An arm that swings about a servo is driven on one side only. On the other it needs a free-running support, which this part provides. Heights are from the arm's inner face, towards the servo.

- Bearing: 5 × 8 × 2.5 mm, between heights 0.5 and 3.0. Its inner ring is fixed to the servo; the outer ring belongs to this part, and its inner edge is Ø7.2.
- The screw that holds the inner ring has a Ø5.5 head and goes in from the arm's side.
- Arm: 2 mm sheet, 20 mm wide, with four Ø3.2 holes on a 14 mm circle for M3 × 5 screws.
- The servo's fixed boss, Ø15.6, begins at height 3.4.
- Load: 17 N across the axis, plus knocks; no torque.
- 20,000 pieces a year.

The bearing seat must be round and true to the face, so the disc is turned from 6061-T6 bar. The four M3 holes are drilled and tapped in a jig.

The disc is Ø20 × 2.5, which matches the arm's width and gives the screws 2.5 mm of thread. A 0.5 mm shoulder on the arm's side stops the bearing, so the disc alone would leave a seat only 2 mm deep. A Ø10 ring, 0.5 mm high, brings it to the bearing's full 2.5 mm and still clears the fixed boss by 0.4 mm.

The seat is Ø7.994, a light press. The hole through the shoulder is Ø7: the screw's head passes, while the shoulder touches only the outer ring. A 0.3 mm lead-in starts the bearing squarely.

CAD program (build123d, mm):

```python
"""Idler disc. Z = 0 is the face that meets the arm."""

from collections import namedtuple
from build123d import *

LEAD_IN = 0.3
SCREW_CIRCLE = 14
DISC_SCREWS = [(SCREW_CIRCLE / 2 * i, SCREW_CIRCLE / 2 * j) for i, j in ((1, 0), (0, 1), (-1, 0), (0, -1))]
DISC_D = 20
DISC_T = 2.5
DISC_EDGE = 0.2
DISC_BEVEL = 0.5
HEAD_POCKET_D = 7
IDLER_RING_D, IDLER_RING_H = 10, 0.5  # lengthens the idler bearing's seat
Bearing = namedtuple("Bearing", "bore outside width inner_land outer_land")
MR85 = Bearing(5, 8, 2.5, 5.9, 7.2)
IDLER_PRESS = 0.006
Screw = namedtuple("Screw", "d length head_d head_h")
DISC_SCREW = Screw(3, 5, 5, 2)
ON_BASE = (Align.CENTER, Align.CENTER, Align.MIN)


def rims(part, z, radius, x=0):
    """The round edges of that radius at that height, about the axis through x."""
    return [e for e in part.edges().filter_by(GeomType.CIRCLE) if abs(e.radius - radius) < 0.06 and (e.arc_center - Vector(x, 0, z)).length < 1e-3]


top = DISC_T + IDLER_RING_H
with BuildPart() as disc:
    Cylinder(DISC_D / 2, DISC_T, align=ON_BASE)
    Cylinder(IDLER_RING_D / 2, top, align=ON_BASE)
    with Locations((0, 0, top)):
        CounterBoreHole(HEAD_POCKET_D / 2, (MR85.outside - IDLER_PRESS) / 2, MR85.width)
    chamfer(rims(disc, 0, DISC_D / 2), DISC_BEVEL)
    chamfer(rims(disc, DISC_T, DISC_D / 2), DISC_EDGE)
    chamfer(rims(disc, top, MR85.outside / 2), LEAD_IN)
    with Locations(*DISC_SCREWS):
        Hole(DISC_SCREW.d / 2)

result = disc.part
```
